This is the top panel of a patrol robot's outer body, out in rain all year. The datum is the robot's centre, at the height of the skirt's front and rear upper edges. The panel is welded to a 2 mm aluminium skirt whose outside runs through (±388, ±324) and (±428, ±125) mm, rounded to 16 mm at the first four points. Four posts with 52 mm round feet stand on it at (±379, ±251), each clamped by an M10 screw to a beam below, and need a level seat and some play. A frame cover of 512 × 334 mm and a battery must lift out through the middle. A separate lid closes that opening, with M5 screws at (±206, ±244), and an M25 cable fitting enters at (317, −210). We build 200 robots a year.

Water must run off, yet the four posts need level seats. So the sheet is rolled to a shallow arch of 1,752 mm radius that rises 34 mm, between flat ends that begin about 349 mm from the centre. The posts' feet start at 353 mm, just clear of the curve. On the outside, though, each foot reaches 4 mm past the panel's slanting edge and lies over the corner weld. A proud bead would tip the post, so the weld is ground flush with the panel's top for 50 mm at each foot, before the body is painted. The foot covers 28 mm of the edge, or up to 36 mm with the play in its hole. The arch also stiffens a panel that has a large hole in it.

It is 2 mm 5052, which rolls without cracking and welds to the skirt. The outline lies 1 mm inside the skirt's outer face: the panel rests on half the skirt's edge, and the other half leaves a corner for the weld.

The hatch is 530 × 450 mm, so the cover passes with 9 mm at each end. The post holes are 16 mm for M10 screws, 3 mm of play each way, so the welded body can sit a little off the frame, whose beams hold the screws. The lid's holes are 6.4 mm for pressed-in M5 nuts, since 2 mm of aluminium holds no useful thread.

The model, in CadQuery:

```python
"""Deck. Its origin is level with the top of its flat ends, 2 mm above the skirt's edges that the brief measures from."""

import math
import cadquery as cq

SIDES = (-1, 1)
CORNERS = [(sx, sy) for sx in SIDES for sy in SIDES]
CLINCH = {4: (5.4, 7.9, 2), 5: (6.4, 8.7, 2), 6: (8.75, 11.05, 4)}  # self-clinching nuts: hole, body, height
GLAND_HOLE = 25.5
EDGE_BREAK = 0.3  # panels too large for the tumbler are brushed to this on both faces while they are flat
SHELL_T, SHELL_X, SHELL_Y, NOSE_X, CREASE_Y, SHELL_R = 2, 388, 324, 428, 125, 16
ARCH_X, ARCH_SLOPE, ARCH_R, ARCH_FOOT_R = 345, 11, 1752, 40
ARCH_APEX = ARCH_X * math.tan(math.radians(ARCH_SLOPE))
ARCH_CENTRE = ARCH_APEX - ARCH_R / math.cos(math.radians(ARCH_SLOPE))  # from the deck's flat ends
HATCH = (530, 450, 40)  # the frame's cover and the battery come out through it
LID_SCREW = (206, 244)
STRUT_ANGLE = 33.5
FOOT_R = 455
DECK_FOOT_HOLE = 16
FOOT = (FOOT_R * math.cos(math.radians(STRUT_ANGLE)), FOOT_R * math.sin(math.radians(STRUT_ANGLE)))
CONDUIT_FOOT_R = 380


def sin(degrees):
    return math.sin(math.radians(degrees))


def cos(degrees):
    return math.cos(math.radians(degrees))


def mirrored(half):
    """A whole outline from its half at +x."""
    return half + [(-x, y) for x, y in reversed(half) if x]


def deck_section(reach):
    """The section of the bent sheet: along its top towards -x, then back along its underside."""
    foot_x = ARCH_X + ARCH_FOOT_R * math.tan(math.radians(ARCH_SLOPE / 2))
    section = cq.Workplane("XZ", origin=(0, SHELL_Y, 0)).moveTo(reach, -SHELL_T)
    for side, depth in ((1, 0), (-1, SHELL_T)):
        foot_r, arch_r = ARCH_FOOT_R + depth, ARCH_R - depth
        bend_x, bend_z = foot_x - foot_r * sin(ARCH_SLOPE), ARCH_FOOT_R - foot_r * cos(ARCH_SLOPE)
        arch_x, arch_z = arch_r * sin(ARCH_SLOPE), ARCH_CENTRE + arch_r * cos(ARCH_SLOPE)
        section = (
            section.lineTo(side * reach, -depth)
            .lineTo(side * foot_x, -depth)
            .tangentArcPoint((side * bend_x, bend_z), relative=False)
            .lineTo(side * arch_x, arch_z)
            .tangentArcPoint((-side * arch_x, arch_z), relative=False)
            .lineTo(-side * bend_x, bend_z)
            .tangentArcPoint((-side * foot_x, -depth), relative=False)
            .lineTo(-side * reach, -depth)
        )
    return section.close()


def on_arch(x, y):
    """A place square to the arched deck, from the level of its flat ends."""
    up = cq.Vector(x / ARCH_R, 0, math.sqrt(ARCH_R**2 - x**2) / ARCH_R)
    return cq.Plane(cq.Vector(0, y, ARCH_CENTRE) + up * ARCH_R, cq.Vector(up.z, 0, -up.x), up)


def arch_hole(place, diameter):
    return cq.Workplane(place).workplane(offset=-5).circle(diameter / 2).extrude(10)


LID_SCREWS = [on_arch(sx * LID_SCREW[0], sy * LID_SCREW[1]) for sx, sy in CORNERS]
CONDUIT_FOOT = on_arch(CONDUIT_FOOT_R * cos(STRUT_ANGLE), -CONDUIT_FOOT_R * sin(STRUT_ANGLE))
SHELL_PLAN = mirrored([(SHELL_X, -SHELL_Y), (NOSE_X, -CREASE_Y), (NOSE_X, CREASE_Y), (SHELL_X, SHELL_Y)])

inset = (  # it lies on half the skirt's edge, for the corner weld
    cq.Workplane("XY", origin=(0, 0, -50))
    .polyline(SHELL_PLAN)
    .close()
    .offset2D(-SHELL_T / 2)
    .extrude(100)
    .edges("|Z")
    .edges(">Y or <Y")
    .fillet(SHELL_R - SHELL_T / 2)
)
hatch = cq.Workplane("XY").box(HATCH[0], HATCH[1], 100).edges("|Z").fillet(HATCH[2])

# Before painting, that weld is ground flush with the deck's top for 50 mm at each post's foot, which reaches over it
deck = deck_section(NOSE_X + 10).extrude(2 * SHELL_Y).intersect(inset).cut(hatch)

# Chamfer the outline and the hatch, but not the bend lines, which run the deck's full width.
# Round holes stay square, for nuts and seals seat in them.
deck = deck.edges().filter(
    lambda edge: edge.Length() > 1.2 * SHELL_T and edge.BoundingBox().ylen < HATCH[1]
).chamfer(EDGE_BREAK)

deck = deck.cut(
    cq.Workplane("XY", origin=(0, 0, -50))
    .pushPoints([(sx * FOOT[0], sy * FOOT[1]) for sx, sy in CORNERS])
    .circle(DECK_FOOT_HOLE / 2)
    .extrude(100)
)
for place in LID_SCREWS:
    deck = deck.cut(arch_hole(place, CLINCH[5][0]))
deck = deck.cut(arch_hole(CONDUIT_FOOT, GLAND_HOLE))

result = deck
```
